- Measures the torque in a robot joint, between the gear's cup and the output flange. All of the joint's torque goes through it; a bearing beside it takes the tilt.
- Datum: the flange's seat, z = 0; z runs toward the gear.
- Flange: recess 84 mm across, with eight M4 threads on a 75 mm circle, and four 4 mm dowels on the same circle between them. Its middle is open, 40.4 mm across, with an O-ring of 1.5 mm cord in it.
- Cup: seats at z = 6 on a face 40 mm across, with eight M6 screws on a 30 mm circle.
- A wire tube, 18 mm outside, is bonded in the centre; its end lies at z = −2.
- A foil with strain gauges covers the front, and an amplifier board stands there on two M2 screws on a 25 mm circle.
- Torque: 160 N m peak; 369 at the gear's limit, without lasting harm. 300 a year.

The gauges need strain at 160 N m, yet nothing may yield at 369. Overload stops would do that, but they need a gap finer than a mill can cut. Instead, solid spokes share the load.

The disc is 5 mm thick and 83.96 mm across. Four spokes, 12 mm wide, are slit by 2.4 mm into pairs of slim beams for the gauges. Between them stand four solid spokes of 6 mm. Both kinds are about equally stiff, so each takes 20 N m of the 160, or 750 N. A solid spoke then sees roughly 750 N × 6.25 mm / 30 mm³ = 160 MPa, and some 360 at the gear's limit. Quenched and tempered 42CrMo4 yields near 650.

The blank is turned, with a 40 mm boss whose skin the O-ring seals on; the windows are milled with 2.1 mm corners. M6 threads run through the boss, and four dowel holes back up the rim's screws. A lip in the bore stops the wire tube.

CAD program (FreeCAD, mm):

```python
"""Torque sensor L. Here the flange's seat lies at z = -4, so every z is 4 mm less than in the brief."""

import math
import FreeCAD as App
import Part
from FreeCAD import Vector

PITCH = {2: 0.4, 2.5: 0.45, 3: 0.5, 4: 0.7, 5: 0.8, 6: 1, 8: 1.25}
CLEAR = {2: 2.4, 2.5: 2.9, 3: 3.4, 4: 4.5, 5: 5.5, 6: 6.6, 8: 9}
LEAD_IN = 0.4
SLIP = 0.04
SENSOR_Z, WEB_Z, BOSS_Z = -9, -4, 2
SENSOR_BOARD_CIRCLE = 25
SLIT, WINDOW_CORNER = 2.4, 2.1
TUBE_Z = -6

# Diameters unless the name says otherwise
spigot = 96
rim_circle = 75
rim_bore = 66
rim_screw = 4
spoke = 12  # width of a measuring spoke
beam = 6  # and of a solid one
boss = 40
boss_circle = 30
boss_screw = 6
tube = 18
sensor = spigot - 12

Z = Vector(0, 0, 1)


def polar(radius, degrees):
    return radius * math.cos(math.radians(degrees)), radius * math.sin(math.radians(degrees))


def spaced(count):
    """Even angles that straddle the x and y axes."""
    return [360 / count * (k + 0.5) for k in range(count)]


def on_circle(circle, angles, z):
    return [Vector(*polar(circle / 2, a), z) for a in angles]


def chamfered(outline):
    """An outline's corners; a third number is a chamfer of that size."""
    points = []
    for before, corner, after in zip([outline[-1], *outline], outline, [*outline[1:], outline[0]]):
        if len(corner) == 2:
            points.append(tuple(corner))
            continue
        for other in (before, after):
            share = corner[2] / math.dist(corner[:2], other[:2])
            points.append(tuple(c + share * (o - c) for c, o in zip(corner[:2], other[:2])))
    return points


def turned(outline):
    """A turned piece, of (radius, z) corners."""
    points = [Vector(r, 0, z) for r, z in chamfered(outline)]
    return Part.Face(Part.makePolygon(points + points[:1])).revolve(Vector(), Z, 360)


def torque_sensor_outline():
    rim = (sensor - SLIP) / 2
    return [(tube / 2 - 0.7, SENSOR_Z, LEAD_IN), (rim, SENSOR_Z, LEAD_IN), (rim, WEB_Z, LEAD_IN),
            (boss / 2, WEB_Z), (boss / 2, BOSS_Z, 0.7), (tube / 2, BOSS_Z, LEAD_IN), (tube / 2, TUBE_Z), (tube / 2 - 0.7, TUBE_Z)]


def torque_sensor_windows():
    """Leaves four slit spokes for the gauges, and four solid ones that keep them elastic up to the gear's momentary torque."""
    # Solid spokes take the place of overload stops, which need a wire-cut hairline gap
    base, height = Vector(0, 0, SENSOR_Z), -SENSOR_Z
    kept = [Part.makeCylinder(boss / 2 + 0.5, height, base)]
    for turn in (0, 90):
        for width, angle in ((spoke, turn), (beam, turn + 45)):
            bar = Part.makeBox(sensor, width, height, Vector(-sensor / 2, -width / 2, SENSOR_Z))
            kept.append(bar.rotated(Vector(), Z, angle))
    blank = Part.makeCylinder(rim_bore / 2, height, base).cut(kept)
    windows = [s.makeFillet(WINDOW_CORNER, [e for e in s.Edges if e.BoundBox.ZLength > height / 2])
               for s in blank.Solids]

    middle = (rim_bore + boss + 1) / 4
    half = ((rim_bore - boss) / 2 - 1.5 - SLIT) / 2
    a, b, r = middle - half, middle + half, SLIT / 2
    curves = [
        Part.LineSegment(Vector(a, -r, SENSOR_Z), Vector(b, -r, SENSOR_Z)),
        Part.Arc(Vector(b, -r, SENSOR_Z), Vector(b + r, 0, SENSOR_Z), Vector(b, r, SENSOR_Z)),
        Part.LineSegment(Vector(b, r, SENSOR_Z), Vector(a, r, SENSOR_Z)),
        Part.Arc(Vector(a, r, SENSOR_Z), Vector(a - r, 0, SENSOR_Z), Vector(a, -r, SENSOR_Z)),
    ]
    slit = Part.Face(Part.Wire([c.toShape() for c in curves])).extrude(Vector(0, 0, height))
    return windows + [slit.rotated(Vector(), Z, turn) for turn in (0, 90, 180, 270)]


def through_holes(places, d, depth):
    return [Part.makeCylinder(d / 2, depth, place) for place in places]


def blind_threads(places, d, depth):
    """Tapped holes up from their places; the depth is the thread's."""
    core = d - PITCH[d]
    drill_depth = depth + 3 * PITCH[d]
    cutter = turned([(0, -0.6), (d / 2, -0.6), (d / 2, depth), (core / 2, depth),
                     (core / 2, drill_depth), (0, drill_depth + 0.3 * core)])
    return [cutter.translated(place) for place in places]


def torque_sensor_holes():
    return [*through_holes(on_circle(rim_circle, spaced(8), SENSOR_Z), CLEAR[rim_screw], WEB_Z - SENSOR_Z),
            *through_holes(on_circle(boss_circle, spaced(8), SENSOR_Z), boss_screw, BOSS_Z - SENSOR_Z),
            *blind_threads(on_circle(SENSOR_BOARD_CIRCLE, (45, 225), SENSOR_Z), 2, 3.4),
            # Dowels
            *through_holes(on_circle(rim_circle, spaced(4), SENSOR_Z), rim_screw, WEB_Z - SENSOR_Z)]


result = turned(torque_sensor_outline())
result = result.cut(torque_sensor_windows())
result = result.cut(torque_sensor_holes())
Part.show(result)
```
